Spray nozzles hang from a bracket under a drone's arm. The bracket is the lower half of a clamp; this is the upper half.

- Arm: carbon tube, 40 mm outside diameter, thin-walled, not to be drilled or dented here.
- Lower half: 48 mm long, with its joint face 0.4 mm below the tube's axis. It takes two 3.5 mm thread-forming screws, 13 mm long, from above, 28 mm either side of the axis at mid-length.
- Swinging the nozzles up by hand tries to turn the clamp round the tube with about 1 N m. It must hold that, and may slip under a harder knock.
- Constant vibration, spray and sun.
- It must be possible to slide the clamp along the tube and set it again.

Needed: 12,000 a year.

A torque of 1 N m on a 20 mm radius is 50 N of friction round the tube. With a friction value of 0.2 the clamp must press with 250 N in all, which two small screws supply easily. The care goes into pressing evenly on a thin carbon wall.

So the cap is a half ring 3 mm thick over the full 48 mm, bored to the tube's own 40 mm. Its joint face stops 0.4 mm above the axis. With the lower half's equal gap, 0.8 mm stays open, and the screws' force goes into the tube, not into the joint.

A flange carries the screws in 3.9 mm holes and is 3.2 mm thick there, which leaves most of each 13 mm screw to thread into the lower half. PA6-GF30 matches the bracket and stands weather. The shape draws straight off a mould parted at the joint face, without slides.

The model, in CadQuery:

```python
"""Bracket cap."""

import cadquery as cq

CLEAR = {2.9: 3.2, 3: 3.4, 3.5: 3.9, 4: 4.5, 5: 5.5, 6: 6.6}
ARM_D = 40
FITTING_WALL = 3
BRACKET_HALF = 24
BRACKET_SCREW = 28


def half_ring(r, half, flange, bolt):
    """Half a pipe clamp along x, above z = 0, with a flange for a screw on each side."""
    ring = (
        cq.Workplane("XY")
        .polyline([(-half, r), (half, r), (half - 0.3, r + FITTING_WALL), (0.3 - half, r + FITTING_WALL)])
        .close()
        .revolve(180, (0, 0, 0), (1, 0, 0))
    )
    outline = cq.Sketch().rect(2 * (half - 0.3), 2 * (bolt + 4.6)).vertices().fillet(3)
    plate = cq.Workplane("XY").placeSketch(outline).extrude(flange, taper=2)
    bore = cq.Solid.makeCylinder(r, 2 * half + 2, cq.Vector(-half - 1, 0, 0), cq.Vector(1, 0, 0))
    return ring.union(plate).cut(cq.Workplane(obj=bore))


SPLIT = 0.4  # each half of a clamp stands so far off the middle


def make_rod_cap():
    gap = cq.Workplane("XY", origin=(0, 0, -1)).box(100, 100, SPLIT + 1, centered=(True, True, False))
    screws = (
        cq.Workplane("XY")
        .pushPoints([(0, BRACKET_SCREW), (0, -BRACKET_SCREW)])
        .circle(CLEAR[3.5] / 2)
        .extrude(4)
    )
    return half_ring(ARM_D / 2, BRACKET_HALF, 3.6, BRACKET_SCREW).cut(gap).cut(screws)


result = make_rod_cap()
```
